Twenty rods a year are needed for the spring struts of an arm trainer. Two parallel rods join a crosshead to a plate and pull that plate against a spring. Distances run along the rod from the crosshead's outer face.

- Crosshead: M6 thread right through, from 0 to 20.
- Spring plate: 10 thick, from 311 to 321, with 6.6 holes. An M6 nut, 5.2 high, locks it from each side, and the inner nut needs some travel for setting.
- Polymer bushes of 6.1 bore, 10 long, slide on the rod between 85 and 170 at every movement of the arm. They keep the strut from folding sideways.
- The spring pulls with up to 1.4 kN on the pair.
- Indoors, without regular greasing.

The rod is a tension member and a slide rail at once. Drawn 6 mm stainless bar (304) is smooth and straight enough for the bushes as it comes, and needs no coating that they could wear off. So it is only cut to length, chamfered and threaded.

Threaded rod would file the bushes, so the middle stays plain. The thread is 22 long at the crosshead, 2 more than the hole. At the plate it is 35 long and starts at 293, which gives the inner nut almost 13 mm for setting and still ends far from the bushes' path.

The length is 328. The outer nut ends at 326.2, so the rod shows just under 2 mm beyond it. Each rod carries 700 N; on the M6 thread's stress area of 20 mm² that is 35 MPa, far below the steel's proof stress.

The part in CadQuery (millimetres):

```python
"""Tie rod. The crosshead's outer face is at z = 0, and the brief's distances run toward -z."""

import cadquery as cq

ROD_L = 328

result = (
    cq.Workplane("XY")
    .circle(3)
    .extrude(-ROD_L)
    .faces("<Z or >Z")
    .edges()
    .chamfer(0.5)
)
```
